- Swinging base of a robot thumb, driven from below by one push rod. 10 a year.
- Datum: swing axis x; the thumb's neck leaves along z; y toward the back of the hand.
- Housing cheeks: inner faces at x = ±11.2. Pivot screws, M2.5 with a 3 mm pilot, seat on x = ±11. Swing −5 to 35°.
- Below, ball screws stand up to z = −5 at (±5.5, −6) and (−5.5, 8.5), and do not swing.
- Neck: 17 mm round foot with flats 14 mm apart, square to x, pressed in down to z = 3. Pins of 2 mm along x, at y = ±3.5, z = 6.3, secure it.
- Swing rod: ball on a 2 mm pin along x at y = 6.95, z = −1.86; ball 2.5 mm wide, eye 4.8 mm; 178 N.
- Two more rods start at x = ±3.6, y = 0.2 below the axis and run through into the neck, leaning as the barrel swings.
- On the x = 11 face, an M1.6 stop screw at y = 5.7, z = 4.0.
- Magnet for the swing's angle sensor, 4 mm across and 3 mm long, glued in from the back at x = −7.8, z = 1.9; its inner end lies at y = 6.6.
- A sensor ribbon, 1.2 mm wide along x, crosses the swing axis at x = 5.6 and runs up into the neck.

Nearly everything below the swing axis belongs to the screws, so the barrel is the upper part of a cylinder of 10 mm radius. Below z = −0.6 only the pivots' 4 mm radius and one lobe remain. That clears the screws' tips, and the front lip is cut back to pass over them.

The lobe holds the swing rod's pin on both sides of a 2.6 mm slot. At 7.2 mm from the axis, 178 N gives up to 1.28 N m before friction.

A passage 13 mm wide lets the other two rods and the ribbon through. Its rear steps back from y = 5.2 to 6.4 above z = 0.4, where one rod leans back.

The neck's seat is 7 mm deep, and its flats fix the roll. Outside them 4 mm of metal is left at each end for the four pins, whose holes are finished together with the neck's.

It is milled from 7075 in five set-ups. The rod's pin hole is drilled before the slot is cut, so the drill does not wander across the gap.

The part in build123d (millimetres):

```python
"""Thumb barrel."""

import math
from build123d import *

def polar(radius, angle):
    return Vector(radius, 0).rotate(Axis.Z, angle)


def heading(v):
    return math.degrees(math.atan2(v.Y, v.X))


def on_side(p, x=0):
    """A point of the side view (y, z), at x."""
    return Vector(x, p.X, p.Y)


X = Vector(1, 0, 0)
Y = Vector(0, 1, 0)
UP = (Align.CENTER, Align.CENTER, Align.MIN)
PIN_TIGHT = 1.98
AXLE = 3
PITCH = {1.6: 0.35, 2: 0.4, 2.5: 0.45, 3: 0.5, 6: 0.5, 9: 0.5}
LEAD_IN = 0.3
EDGE_BEVEL = 0.5
PIVOT_BUSH = 8
SIDE_GAP = 0.2
LUG = 2.3
PIVOT_IN = LUG + SIDE_GAP  # from the housing's outer face to the barrel's end
EAR_WIDE = 6
FORK_GAP = 2.6
EYE_D = 4.8
SWING_MAGNET = (4, 3)
SWING_MAGNET_SEAT = SWING_MAGNET[0] + 0.1
PIVOT_PILOT = 0.8
PIVOT_THREAD = 2.5
INNER_RADIUS = 1.6
THUMB_HALF, BARREL_RADIUS, BARREL_BACK, BARREL_LIP = 13.5, 10, -0.6, 162  # the lip, at this angle, passes over the ball screws
BARREL_HALF = THUMB_HALF - PIVOT_IN
SWING_PIN, SWING_LOBE = polar(7.2, -15), 2.5
SWING_SLOT = SWING_PIN.Y + EYE_D / 2 + 0.6
SWING_STOP = polar(7, 35)  # the stop screw's head runs in a slot of the housing cheek at x = 11.2
TUNNEL, TUNNEL_STEP, TUNNEL_CORNER = (13, -8.6, 5.2), (6.4, 0.4), 3.1  # width, front, rear; its rear above this height, where the knuckle rod leans back
NECK_D = 17
NECK_FROM = 3
TENON_FLATS = 14
NECK_PINS = (Vector(-3.5, 6.3), Vector(3.5, 6.3))  # from each end of the barrel, before and behind the neck's axis
BARREL_MAGNET = Vector(-7.8, 6.6, 1.9)


def side(x=0):
    return Plane.YZ.offset(x)


def level(z=0):
    return Plane.XY.offset(z)


def slab(x0, x1, y0, y1, z0, z1, mode=Mode.ADD):
    with Locations((min(x0, x1), min(y0, y1), min(z0, z1))):
        Box(abs(x1 - x0), abs(y1 - y0), abs(z1 - z0), align=Align.MIN, mode=mode)


def hole(at, way, d, deep, lead=0):
    """A round hole from at, with a 45 degree lead-in or countersink."""
    with Locations(Plane(at, z_dir=way)):
        Cylinder(d / 2, deep, align=UP, mode=Mode.SUBTRACT)
        if lead:
            Cone(d / 2 + lead, d / 2, lead, align=UP, mode=Mode.SUBTRACT)


def tapped(at, way, d, deep):
    """A blind thread; its core hole goes two pitches further."""
    hole(at, way, d, deep)
    hole(at, way, d - PITCH[d], deep + 2 * PITCH[d])


def chain(*discs):
    """Circles (centre, radius), each joined to the next by their tangents."""
    with BuildSketch() as sketch:
        for centre, radius in discs:
            with Locations(Vector(centre)):
                Circle(radius)
        for (a, ra), (b, rb) in zip(discs, discs[1:]):
            a, b = Vector(a), Vector(b)
            way, turn = heading(b - a), math.degrees(math.acos((ra - rb) / (b - a).length))
            Polygon(a + polar(ra, way - turn), b + polar(rb, way - turn), b + polar(rb, way + turn), a + polar(ra, way + turn), align=None)
    return sketch.sketch


def between(x0, x1, y0, y1, mode=Mode.ADD):
    with Locations((min(x0, x1), min(y0, y1))):
        Rectangle(abs(x1 - x0), abs(y1 - y0), align=Align.MIN, mode=mode)


def corners(sketch, hollow):
    """The sharp corners of a sketch: its hollow ones, or its pointed ones."""
    found = []
    for area in sketch.sketch_local.faces():
        for corner in area.vertices():
            at = Vector(corner)
            into = sum((edge % end * (1 - 2 * end) for edge in area.edges() for end in (0, 1) if (edge @ end - at).length < 1e-5), Vector())
            if into.length > 0.1 and area.is_inside(at + into.normalized() * 0.02) != hollow:
                found.append(corner)
    return found


def pivot_seat(at, way):
    """The pilot and thread of a pivot screw."""
    hole(at, way, AXLE, PIVOT_PILOT + 0.3)
    hole(at, way, PIVOT_THREAD, 5.8)


wide, front, rear = TUNNEL
with BuildPart() as barrel:
    with BuildSketch(side()) as view:
        Circle(BARREL_RADIUS)
        Polygon((BARREL_RADIUS, BARREL_BACK), (0, BARREL_BACK), polar(BARREL_RADIUS, BARREL_LIP), (-BARREL_RADIUS, BARREL_RADIUS / 2), (-BARREL_RADIUS, -BARREL_RADIUS), (BARREL_RADIUS, -BARREL_RADIUS), align=None, mode=Mode.SUBTRACT)
        Circle(PIVOT_BUSH / 2)
        fillet(corners(view, hollow=True), INNER_RADIUS)
    extrude(amount=BARREL_HALF, both=True)
    extrude(side() * chain((SWING_PIN, SWING_LOBE), ((SWING_PIN.X, 0), SWING_LOBE)), EAR_WIDE / 2, both=True)
    for end, z in ((rear, -BARREL_RADIUS), TUNNEL_STEP):
        with BuildSketch(level(z)) as tunnel:
            between(-wide / 2, wide / 2, front, end)
            fillet(tunnel.vertices(), TUNNEL_CORNER)
        extrude(amount=NECK_FROM - z, mode=Mode.SUBTRACT)
    with BuildSketch(level(NECK_FROM)) as seat:
        Circle(NECK_D / 2)
        Rectangle(TENON_FLATS, 2 * NECK_D, mode=Mode.INTERSECT)
        fillet(corners(seat, hollow=False), TUNNEL_CORNER)
    extrude(amount=BARREL_RADIUS, mode=Mode.SUBTRACT)
    with BuildSketch(level(BARREL_RADIUS - EDGE_BEVEL)):
        Rectangle(TENON_FLATS, NECK_D)
    extrude(amount=1, taper=-45, mode=Mode.SUBTRACT)
    slab(-FORK_GAP / 2, FORK_GAP / 2, 0, BARREL_RADIUS, -BARREL_RADIUS, SWING_SLOT, Mode.SUBTRACT)
    hole(on_side(SWING_PIN, EAR_WIDE / 2), -X, PIN_TIGHT, EAR_WIDE)
    hole(BARREL_MAGNET, Y, SWING_MAGNET_SEAT, BARREL_RADIUS)
    tapped(on_side(SWING_STOP, BARREL_HALF), -X, 1.6, 3.6)
    for way in (X, -X):
        pivot_seat(way * BARREL_HALF, -way)
        for at in NECK_PINS:
            hole(on_side(at) + way * BARREL_HALF, -way, PIN_TIGHT, BARREL_HALF, LEAD_IN)

result = barrel.part
```
